This is the core of a drive wheel for a warehouse vehicle, and a polyurethane tread, 150 mm in diameter and 40 mm wide, is moulded round it. It mounts on a gearbox output flange of 56 mm diameter with six M6 threads on a 40 mm circle and, on the same circle, two opposite 5 mm dowels that stand 12 mm proud, 30 degrees from a thread. From the flange's face the tread reaches 14 mm outboard and 26 mm inboard; there it surrounds a gearbox nose 64 mm in diameter, and the gearbox body begins 28 mm inboard. Nothing may stand outside the tread's outer edge. Each wheel carries 1.8 kN and passes 42 N m at peak, on dry concrete; 400 a year.

The wheel must reach back over the gearbox, so the hub is a dish: a web outboard and an open rim inboard. It is round throughout, so I turn it from 6061.

The rim is 135 mm in diameter, leaving 7.5 mm of tread, and is hollowed to 112 mm, well clear of the nose. The web is 17 mm thick. A recess of 56.04 mm, 3 mm deep, centres it on the flange. Six M6 heads sink into the outer face, with 7.5 mm of metal beneath them. The dowels carry the torque even if the screws slacken: 42 N m at 20 mm radius is 1.05 kN each, or 53 MPa of shear.

A bond alone could peel, so the tread is locked by shape. Two grooves, 4 mm wide and 2 mm deep, hold it sideways. Twelve drilled pockets, 8 mm wide and 6 mm deep, take the torque: 622 N over 603 mm² is 1 MPa in the polyurethane. They leave 5.5 mm of rim beneath.

CAD program (build123d, mm):

```python
"""Wheel hub. The open side on z = 0, the face on top."""

import math
from build123d import *

DOWN = (Align.CENTER, Align.CENTER, Align.MAX)
CLEAR = {2.5: 2.9, 3: 3.4, 4: 4.5, 5: 5.5, 6: 6.6, 8: 9}  # clearance holes
EDGE = 0.5  # lead-in chamfers and broken edges
SLIP = 0.03
WHEEL_W = 40
RIM_D = 135
WEB_T = 17
DISH_D = 112
FLANGE_D = 56
WHEEL_PCD = 40
DOWEL_D = 5
WHEEL_SPOT = (56, 0.5)  # turned recess round the screws


def polar(r, count, turn=0, at=(0, 0)):
    return [(at[0] + r * math.cos(a), at[1] + r * math.sin(a)) for a in (math.radians(turn + 360 * k / count) for k in range(count))]


def aim(point, way, x=None):
    """A place at point whose z axis points along way."""
    return Location(Plane(point, x_dir=x, z_dir=way))


def figure(points, radius=0):
    """A polygon; a corner given as (x, y, r) is rounded by its own radius."""
    with BuildSketch(mode=Mode.PRIVATE) as sketch:
        flat = [p[:2] for p in points]
        Polygon(*(flat if sum(a[0] * b[1] - a[1] * b[0] for a, b in zip(flat, flat[1:] + flat[:1])) > 0 else flat[::-1]), align=None)
        for x, y, r in ((*p, radius)[:3] for p in points):
            if r:
                fillet(sketch.vertices().sort_by_distance((x, y, 0))[0], r)
    return sketch.sketch


def turned(profile):
    """The body that a half section of (radius, z) corners makes about Z."""
    with BuildPart(mode=Mode.PRIVATE) as body:
        with BuildSketch(Plane.XZ):
            add(figure(profile))
        revolve(axis=Axis.Z)
    return body.part


def bore(places, d, deep):
    """Holes in the part being built, from each place down its z axis."""
    with Locations(*places):
        Cylinder(d / 2, deep, align=DOWN, mode=Mode.SUBTRACT)


def level(points, z):
    return [(x, y, z) for x, y in points]


GROOVES, GROOVE = (9, 27), (4, 2)  # these hold the tread sideways
PEG_D, PEG_DEEP = 8, 6  # and it fills twelve drilled pockets, which carry 42 N m at 1 MPa
PEGS = [Rot(0, 0, 30 * k) * aim((RIM_D / 2, 0, WHEEL_W / 2), (1, 0, 0)) for k in range(12)]
WHEEL_RECESS, WHEEL_SINK = 3, (11, 6.5)
WHEEL_SCREWS, WHEEL_DOWELS = polar(WHEEL_PCD / 2, 6), polar(WHEEL_PCD / 2, 2, 30)
WHEEL_RIM = [(RIM_D / 2, 0), *[p for z in GROOVES for p in ((RIM_D / 2, z), (RIM_D / 2 - GROOVE[1], z), (RIM_D / 2 - GROOVE[1], z + GROOVE[0]), (RIM_D / 2, z + GROOVE[0]))], (RIM_D / 2, WHEEL_W)]
WHEEL_DISH = [(DISH_D / 2 + 1, 0), (DISH_D / 2, 1), (DISH_D / 2, WHEEL_W - WEB_T), (FLANGE_D / 2 + 0.02 + EDGE, WHEEL_W - WEB_T), (FLANGE_D / 2 + 0.02, WHEEL_W - WEB_T + EDGE), (FLANGE_D / 2 + 0.02, WHEEL_W - WEB_T + WHEEL_RECESS), (0, WHEEL_W - WEB_T + WHEEL_RECESS)]


def peg():
    return turned([(0, 1), (PEG_D / 2, 1), (PEG_D / 2, 0.3 * PEG_D - PEG_DEEP), (0, -PEG_DEEP)])


with BuildPart() as hub:
    add(turned(WHEEL_RIM + [(0, WHEEL_W)] + WHEEL_DISH[::-1]))
    bore([(0, 0, WHEEL_W)], *WHEEL_SPOT)
    with Locations(*level(WHEEL_SCREWS, WHEEL_W)):
        CounterBoreHole(CLEAR[6] / 2, WHEEL_SINK[0] / 2, WHEEL_SINK[1])
    bore(level(WHEEL_DOWELS, WHEEL_W), DOWEL_D + SLIP, WEB_T)
    with Locations(*PEGS):
        add(peg(), mode=Mode.SUBTRACT)

result = hub.part
```
